- The side plate of a blower housing through which the air enters.
- Datum: wheel axis, seen from the inlet.
- The housing's curved wall meets its inner face. That wall's outer side stands 104 mm above the axis, 122 left, 140 below and 158 right. The outlet neck rises from 62 to 158 mm right, up to a flange at 172.8 mm.
- An inlet ring with a 180 mm flange lies on the outer face. Behind the flange it curves inward from 150 mm diameter.
- A foot lies on the outer face from 110 mm below the axis downward.
- A rubber mount, 20 mm across with an M6 thread, sits on the outer face 136 mm above the axis. With 2 mm of sway (estimated) at 25 N/mm it pulls 50 N.
- 730 Pa inside; coarsely filtered air, 10 to 35 °C, with an H14 filter downstream.
- 800 a year.

The ring, the foot and the mount lie flat on this plate, so it can stay flat: one laser-cut blank of 1.21 mm sheet without a bend. Galvanised steel is good enough upstream of the H14 filter.

The outline follows the curved wall 10 mm further out. That ledge gives a weld room along the outside of the wall.

The inlet hole is 150 mm, the diameter at which the ring leaves the plane of its flange. The flange keeps a land 15 mm wide for its joint.

The upper mount lies above the housing, so the plate grows an ear there, up to 154 mm above the axis. It fills the corner between the top of the scroll and the neck, where the curved wall backs it from below and from the side. The 6.6 mm hole is centred 18 mm from the free edges, which gives the 20 mm mount a full seat.

The model, in CadQuery:

```python
"""Inlet cheek. An ear beside the neck takes the upper mount."""

import cadquery as cq

SHEET = 1.21
CHEEK_T = SHEET
CLEAR = {3: 3.4, 4: 4.5, 5: 5.5, 6: 6.6, 8: 9}  # ISO 273 clearance holes
Z_DECK = 540
Z_FAN = 316
SCROLL_TOP = 104
SCROLL_GROWTH = 18
CHEEK_RIM = 10
TONGUE_AT = 62
CONNECTOR_H = 50
SCROLL_NECK = Z_DECK - CONNECTOR_H - CHEEK_T - Z_FAN
INLET_R = 65
INLET_BELL = 10
STAY_RISE = 136
STAY_RIM = 18


def cut_cheek():
    """The scroll with its rim, from the tongue's side of the outlet round to the other; each quarter is one step wider."""
    top, back, bottom, side = (SCROLL_TOP + k * SCROLL_GROWTH + CHEEK_RIM for k in range(4))
    second, third, fourth = (SCROLL_TOP + (k - 0.5) * SCROLL_GROWTH + CHEEK_RIM - 3 for k in range(1, 4))
    tongue = TONGUE_AT - CHEEK_RIM
    return (
        cq.Workplane("XY")
        .moveTo(tongue, SCROLL_NECK)
        .lineTo(tongue, top)
        .lineTo(second - back, top)
        .tangentArcPoint((-back, top - second), relative=False)
        .lineTo(-back, third - bottom)
        .tangentArcPoint((third - back, -bottom), relative=False)
        .lineTo(side - fourth, -bottom)
        .tangentArcPoint((side, fourth - bottom), relative=False)
        .lineTo(side, SCROLL_NECK)
        .close()
        .extrude(CHEEK_T)
    )


top = STAY_RISE + STAY_RIM
ear = (
    cq.Workplane("XY")
    .moveTo(-STAY_RIM, SCROLL_TOP)
    .lineTo(TONGUE_AT, SCROLL_TOP)
    .lineTo(TONGUE_AT, top)
    .lineTo(CHEEK_RIM - STAY_RIM, top)
    .tangentArcPoint((-STAY_RIM, top - CHEEK_RIM), relative=False)
    .close()
    .extrude(CHEEK_T)
)

cheek = (
    cut_cheek()
    .union(ear)
    .faces(">Z").workplane(origin=(0, 0, 0))
    .pushPoints([(0, STAY_RISE)])
    .hole(CLEAR[6])
    .faces(">Z").workplane(origin=(0, 0, 0))
    .hole(2 * (INLET_R + INLET_BELL))
)

result = cheek
```
